- Sits at the front left of a 2.9 kg aluminium plate and fixes its position on a heated bed, within 0.05 mm each way of a pin.
- Datum: the face round its seat, 3.8 mm above the bed; axis upright.
- Seat: 8.731 mm H7 through bore with a 0.25 mm edge chamfer. A groove 4.8 mm wide and 1.2 mm deep crosses it, for a blade to get under the part.
- Bed pin: 6.32 mm across, 4 to 12 mm high from the bed.
- The datum face lies in a step of the plate, whose wall stands 6.35 mm from the axis and 3.2 mm high.
- To remove the plate, its front is lifted and it turns about its rear edge, 399 mm behind the pin. It mustn't jam. On the way down it may be 0.7 mm off the pin.
- 20 to 160 °C, dry air; it must not work loose, yet must be replaceable.
- Yearly need: 40.

The hard part is a close fit that still lets the plate tilt. The bore is 6.38 mm, 0.03 mm clear a side, but only over a land 1.2 mm long; above that it opens to 6.8 mm. Coming off a 12 mm pin takes 11 mm of lift at 399 mm, about 1.6° of tilt. The land allows about 2.6°, and still about 1.8° if pressing closes it by 0.02 mm. A close bore all the way up would jam.

It's turned from 303 stainless, which cuts cleanly and doesn't rust. The shank is 8.766 mm within 0.005 mm, so it is 0.015 to 0.040 mm tight. At 160 °C the aluminium seat outgrows it by 0.008 mm, which leaves 0.007 mm.

An 11 mm head, 0.8 mm high, sets the depth, clears the step's wall by 0.85 mm and gives the blade an edge. The shank stops 0.2 mm above the bed. A 0.75 mm chamfer below finds the pin, and a tapered nose starts the press fit.

The model, in CadQuery:

```python
"""Locating bush."""

import cadquery as cq

INCH = 25.4
EDGE_BREAK = 0.25  # on the head's rim and the bore's top edge
PIN_D = INCH / 4
PIN_LEAD = 0.75  # chamfer that finds the pin, under the bush
HEAD_D, HEAD_H = 11, 0.8
LOCATING_SEAT = INCH * 11 / 32
SHANK_L, TIGHT = 3.6, 0.035  # plain press fit, ends short of the underside
NOSE_L, NOSE_IN = 0.5, 0.2  # lead-in for pressing
LAND_D, LAND_L = PIN_D + 0.03, 1.2  # the left bush bears on a short land, so the plate can tilt off its pin
FREE_D, RAMP_L = 6.8, 0.3  # its bore above the land
FREE_DEEP = HEAD_H + SHANK_L - PIN_LEAD - LAND_L - RAMP_L


def bush(seat_d, bore, lead):
    """Headed bush; the head bears on z = 0."""
    radius = (seat_d + TIGHT) / 2
    return (
        cq.Workplane("XZ")
        .polyline([
            (bore / 2 + lead, -SHANK_L),
            (radius - NOSE_IN, -SHANK_L),
            (radius, -SHANK_L + NOSE_L),
            (radius, 0),
            (HEAD_D / 2, 0),
            (HEAD_D / 2, HEAD_H),
            (bore / 2, HEAD_H),
            (bore / 2, -SHANK_L + lead),
        ])
        .close()
        .revolve(360, (0, 0, 0), (0, 1, 0))
    )


free_bore = (
    cq.Workplane("XZ")
    .polyline([
        (0, HEAD_H),
        (FREE_D / 2, HEAD_H),
        (FREE_D / 2, HEAD_H - FREE_DEEP),
        (LAND_D / 2, HEAD_H - FREE_DEEP - RAMP_L),
        (0, HEAD_H - FREE_DEEP - RAMP_L),
    ])
    .close()
    .revolve(360, (0, 0, 0), (0, 1, 0))
)

result = (
    bush(LOCATING_SEAT, LAND_D, PIN_LEAD)
    .cut(free_bore)
    .faces(">Z")
    .edges()
    .chamfer(EDGE_BREAK)
)
```
